Cable trays run along the outside of a gantry beam. Each rests on two of these supports. Distances are from the beam's outer face.

- Beam: a steel tube with a flat, upright face.
- Tray: sheet steel with a flat floor, from 44 to 244 mm. Its two 6.6 mm holes are at 135 and 230 mm, in line across the tray.
- The tray is screwed down from above. There is no access for a nut once the beams are up.
- Load: tray, chains and leads weigh 25 kg over two supports. A fitter may also lean on the outer end with 500 N.
- Nothing may reach beyond 260 mm.
- 360 needed yearly, so keep the work on each one small.

A fitter's weight on the end decides the size. It gives 500 N x 244 mm, and the tray adds 123 N x 144 mm, in all 140 N·m at the beam. A flat bar 40 x 12 mm has a section modulus of 960 mm³, so the stress is 145 MPa, below the 235 MPa yield of S235.

The bar lies flat. That gives the tray a 40 mm wide seat, and the full 12 mm of thickness for two M6 threads at 135 and 230 mm. The screws go in from above and need no nuts.

It is 244 mm long and ends level with the tray's outer edge. Each piece is sawn from stock bar, drilled and tapped twice, and welded to the beam. With 360 a year, a folded bracket would only add bends and nuts.

The part in CadQuery (millimetres):

```python
"""Tray arm."""

import cadquery as cq

NARROW = 100
BEAM_Y = 330
TRAY_W = 200
TRAY_Y = 524
TRAY_SCREW_Y = (515, 610)
TRAY_ARM = (40, 12)

TRAY_ARM_Y = (BEAM_Y + NARROW / 2, TRAY_Y + TRAY_W / 2)
TRAY_ARM_HOLES = [(y - TRAY_ARM_Y[0], 0) for y in TRAY_SCREW_Y]

result = (
    cq.Workplane("XY")
    .box(TRAY_ARM_Y[1] - TRAY_ARM_Y[0], TRAY_ARM[0], TRAY_ARM[1], centered=(False, True, False))
    .translate((0, 0, -TRAY_ARM[1]))
    .cut(
        cq.Workplane("XY")
        .pushPoints(TRAY_ARM_HOLES)
        .circle(6 / 2)
        .extrude(-TRAY_ARM[1])
    )
)
```
